This joint piece lets a phone clamp tilt on its arm and roll between portrait and landscape.

Datum: the flat face against the clamp's back, on the roll axis; y up, z toward the phone.
- Clamp: a 6.1 mm spigot runs back to z = −7.4. A wave spring (9 to 11.4 mm, 2.4 mm high) and washer on its end pull the clamp on with 40 N.
- Four dimples in the clamp's back, at radius 9.3, take a 3 mm ball on a 2.9 mm spring that is 6.8 mm long as fitted.
- Arm: an M3 tilt screw crosses at y = −28, z = −12.5. Two PC-ABS cheeks, 3.68 mm apart, press in with about 270 N from two disc springs; the screw is then set by the slip torque.
- At mid-travel the arm leaves the screw backward and 41 degrees downward. A tooth between its cheeks spans 20 degrees either side of that line, from 6.4 mm out.
- Tilt: 37 degrees each way, slipping at 0.3 N m. A push gives 0.7 N m.
- 100,000 a year.

Both joints rub, so acetal suits them. It is moulded with two slides, which form parallel lug faces and the screw's hole.

The lug is 3.6 mm thick with a 6 mm radius. A relief 7 mm across and 0.3 mm deep leaves only its outer ring rubbing, at a mean radius of 4.8 mm: 2 × 270 N × 0.17 × 4.8 mm = 0.44 N m. That is more than the 0.3 N m wanted, so the screw is eased until the lug slips at 0.3 N m, which at this friction takes about 184 N. Shoulders 57 degrees either side of the arm's line meet the tooth after 37 degrees. In a push they take the 0.4 N m that friction doesn't.

The clamp turns on a disc of about 26 mm, which tapers to a rounded chin below the tilt screw. A 13 mm hub behind it carries the wave spring, and an 8.4 mm collar centres that. A blind 3.25 mm hole at radius 9.3 holds ball and spring.

CAD program (build123d, mm):

```python
"""Knuckle. z = 0 is the face on which the clamp turns."""

from math import acos, cos, degrees, radians, sin, tan
from build123d import *

DRAFT, FINE = 1.0, 0.6  # degrees on walls; on ribs, bosses and guides
RIB = 1.2
STUB_BORE = 6.3
COLLAR_D, COLLAR_H = 8.4, 1.7  # centres a wave spring, and stops the washer before the spring is crushed
ARM_LEAN = 14
BEND = 45
TILT_BACK, TILT_RANGE = 18, 37
LUG_T, LUG_R, LUG_RELIEF_D, LUG_RELIEF, KNUCKLE_REACH, KNUCKLE_DROP = 3.6, 6, 7, 0.3, 12.5, 28
TOOTH_ANGLE = 20
TILT_STOP_R = 9
PIN_CLEAR = 3.2
DISC_R, DISC_T, DISC_LAND, DISC_HUB_R, DISC_HUB_H, CHIN_R, CHIN_Y = 13, 2.6, 0.5, 6.5, 5, 5, 33.5
DETENT_R = 9.3
DETENT_BALL = 3
DETENT_DROP = 0.7
DETENT_SPRING = dict(wire=0.5, outer=2.9, active_coils=8, free_length=8.9, fitted_length=6.8)  # 12 N in a dimple, 16 N between them
DETENT_DEPTH = DETENT_SPRING["fitted_length"] + DETENT_BALL - DETENT_DROP


def lean(height, angle=FINE):
    return height * tan(radians(angle))


def polar(r, angle):
    return r * cos(radians(angle)), r * sin(radians(angle))


def level(z):
    return Plane.XY.offset(z)


def peg(d, root, tip, draft=FINE, mode=Mode.ADD):
    """A round boss or cored hole, d across at the height root, that narrows toward tip."""
    height = abs(tip - root)
    radii = (d / 2, d / 2 - lean(height, draft))[:: 1 if tip > root else -1]
    with Locations((0, 0, (root + tip) / 2)):
        Cone(*radii, height, mode=mode) if draft else Cylinder(d / 2, height, mode=mode)


def bore(d, mouth, floor, draft=0):
    peg(d, mouth, floor, draft, Mode.SUBTRACT)


def lead_in(d, mouth, way, size=0.3):
    """A chamfer at the mouth of a hole that runs up (1) or down (-1) from there."""
    bore(d + 2 * size, mouth, mouth + way * (size + 0.1), 45)


NECK_TURN = 90 + ARM_LEAN - BEND - TILT_BACK

pin, swing = Vector(-KNUCKLE_DROP, -KNUCKLE_REACH), TILT_RANGE + TOOTH_ANGLE
about_pin = lambda r, angle: pin + Vector(*polar(r, 270 - NECK_TURN + angle))  # angles from the neck
with BuildPart() as knuckle:
    slant = degrees(acos((DISC_R - CHIN_R) / CHIN_Y)) - 90
    with BuildSketch(level(-DISC_LAND)):
        with BuildLine():
            upper = [polar(DISC_R, a) for a in (slant, 90, 180 - slant)]
            lower = [Vector(*polar(CHIN_R, a)) - Vector(0, CHIN_Y) for a in (slant, -90, 180 - slant)]
            ThreePointArc(*upper)
            ThreePointArc(*lower)
            Line(upper[0], lower[0])
            Line(upper[2], lower[2])
        make_face()
    extrude(amount=DISC_T - DISC_LAND, dir=(0, 0, -1))
    peg(2 * DISC_R - 0.4, -DISC_LAND, 0, 30)
    with BuildSketch(Plane.YZ):
        with BuildLine():
            rim = ThreePointArc(*[about_pin(LUG_R, a) for a in (-swing, 0, swing)])
            front, back, hub = about_pin(TILT_STOP_R, -swing), about_pin(TILT_STOP_R, swing), 0.3 - DISC_HUB_R
            Polyline(rim @ 1, back, (back.X + 3, back.Y), (hub, 0.2 - DISC_HUB_H), (hub, -DISC_T), (front.X - lean(KNUCKLE_REACH, DRAFT), -DISC_T), front, rim @ 0)
        make_face()
    extrude(amount=LUG_T / 2, both=True)
    peg(2 * DISC_HUB_R, -DISC_T, -DISC_HUB_H, DRAFT)
    with Locations((0, DETENT_R)):
        peg(DETENT_BALL + 2.8, -DISC_T, -DETENT_DEPTH - RIB, DRAFT)
        bore(DETENT_BALL + 0.25, 0, -DETENT_DEPTH, FINE)
    peg(COLLAR_D, -DISC_HUB_H, -DISC_HUB_H - COLLAR_H, DRAFT)
    bore(STUB_BORE + 0.05, 0, -DISC_HUB_H - COLLAR_H, FINE)
    lead_in(STUB_BORE, 0, -1)
    with Locations(*[Pos(0, pin.X, pin.Y) * Rot(0, a, 0) for a in (90, -90)]):
        bore(PIN_CLEAR, 0, LUG_T)
        bore(LUG_RELIEF_D, LUG_T / 2, LUG_T / 2 - LUG_RELIEF, 30)  # only the outer ring rubs
        lead_in(PIN_CLEAR, LUG_T / 2 - LUG_RELIEF, -1)

result = knuckle.part
```
